Support wanted for the loaded run of a conveyor chain, one for each of two chains; 80 a year.

Distances run from the head shaft's axis.
- The chain has rollers of 19.05 mm diameter every 63.5 mm. Its link plates stand 19 mm apart and hang 4.9 mm below the rollers.
- Outboard side rollers start 22 mm from the chain's middle and hang 6.4 mm below the main rollers.
- A 76 mm wide steel carrier lies under the chain from 180 to 5860 mm. Its top is 33.3 mm below the pins.
- The sprockets' rims reach to 131 mm at one end and back to 5890 mm at the other.
- The chain may sag where it leaves a sprocket, and must still run on smoothly, in both directions.
- Load: 10 kN spread over the length. Slag dust falls on it.

The rollers should carry the load, so the support has to fit between the link plates. A flat bar on edge does that: 15.875 mm wide in a 19 mm gap, which leaves 1.6 mm each side. It is bright S235 bar, whose drawn face is smooth enough to roll on without machining.

At 23.8 mm high it fills the space between carrier and rollers. The link plates then pass 18.9 mm above the carrier and the side rollers 17.5 mm above it, so dust has somewhere to go.

The bar is 5680 mm long, as long as the carrier it is welded to. About 90 rollers share the 10 kN, roughly 110 N each.

Both ends are sawn on a slant that climbs at 30 degrees over 41 mm. A roller that arrives low rides up the slope, where a square end would catch it. Saw cuts are the only shaping.

CAD program (OpenSCAD, mm):

```openscad
// Chain rail. Its ends slant to pick the rollers up.
//
// y = 0 is the bar's middle, 3020 from the head shaft's axis; z = 0 is the carrier's top.

$fn = 96;

GUIDE_L = 5680;
CHAIN_RAIL = [15.875, 23.812];  // the upper run's rollers roll on it, between the link plates
RAIL_LEAD = 60;

w = CHAIN_RAIL[0];
h = CHAIN_RAIL[1];
top = GUIDE_L / 2 - h * tan(RAIL_LEAD);

module rail() {
    rotate([90, 0, 90])
        linear_extrude(height = w, center = true)
            polygon([[-GUIDE_L / 2, 0], [GUIDE_L / 2, 0], [top, h], [-top, h]]);
}

rail();
```
